This part seats the lower end of a vertical guide rod in a robot's wheel suspension, and backs the rubber ring that ends the wheel's downward travel.

- Datum: the rod's axis and the upper face of the 3 mm steel floor plate, which has a 6.6 mm hole there.
- The rod is 12 mm in diameter, with an M6 thread in its end. That end stands 1 mm above the plate.
- The rubber ring is 28 mm across and 3 mm thick, and sits round the rod on top of this part.
- The sliding wheel carrier's underside is 23 mm above the plate at rest, and must be able to drop 17 mm to the ring.
- Openings in the plate begin 18 mm from the axis on one side and 20 mm on another.
- Loads: 8 kN of screw clamping through the rod's end, 120 N sideways from the rod.
- 6,000 a year, indoors.

Height comes first: 23 mm less 17 mm of travel and a 3 mm ring leaves exactly 3 mm. Within that, a 1 mm floor sets the rod's end at its level, and a 2 mm deep recess holds it sideways.

I turn it from 6061-T6 bar, recess and hole in one holding, then part it off and face the back. The outside is 28 mm, so nearly the whole ring is backed, and it stays 4 mm clear of the nearer opening. The recess is 12.1 mm, an easy fit on the rod, with 0.5 mm chamfers at its mouth and at the outer edge.

The clamped floor is the hard-worked spot. Between an 11 mm rod face and the 6.6 mm hole lie 61 mm², so 8 kN gives 131 MPa, about half of the alloy's yield. The side load on 1 mm of straight wall, between the mouth's chamfer and the rod's, is only 120 / (12 x 1) = 10 MPa.

The model, in CadQuery:

```python
"""Guide foot."""

import cadquery as cq

CLEAR = {6: 6.6}  # ISO 273, medium
ROD_D = 12
FOOT_D = 28
FOOT_H = 3
FOOT_FLOOR = 1
SEAT_PLAY = 0.1
EDGE = 0.5

seat_r, r = (ROD_D + SEAT_PLAY) / 2, FOOT_D / 2
foot = (
    cq.Workplane("XZ")
    .polyline([(CLEAR[6] / 2, 0), (r, 0), (r, FOOT_H - EDGE), (r - EDGE, FOOT_H), (seat_r + EDGE, FOOT_H), (seat_r, FOOT_H - EDGE),
               (seat_r, FOOT_FLOOR), (CLEAR[6] / 2, FOOT_FLOOR)])
    .close()
    .revolve(360, (0, 0, 0), (0, 1, 0))
)

result = foot
```
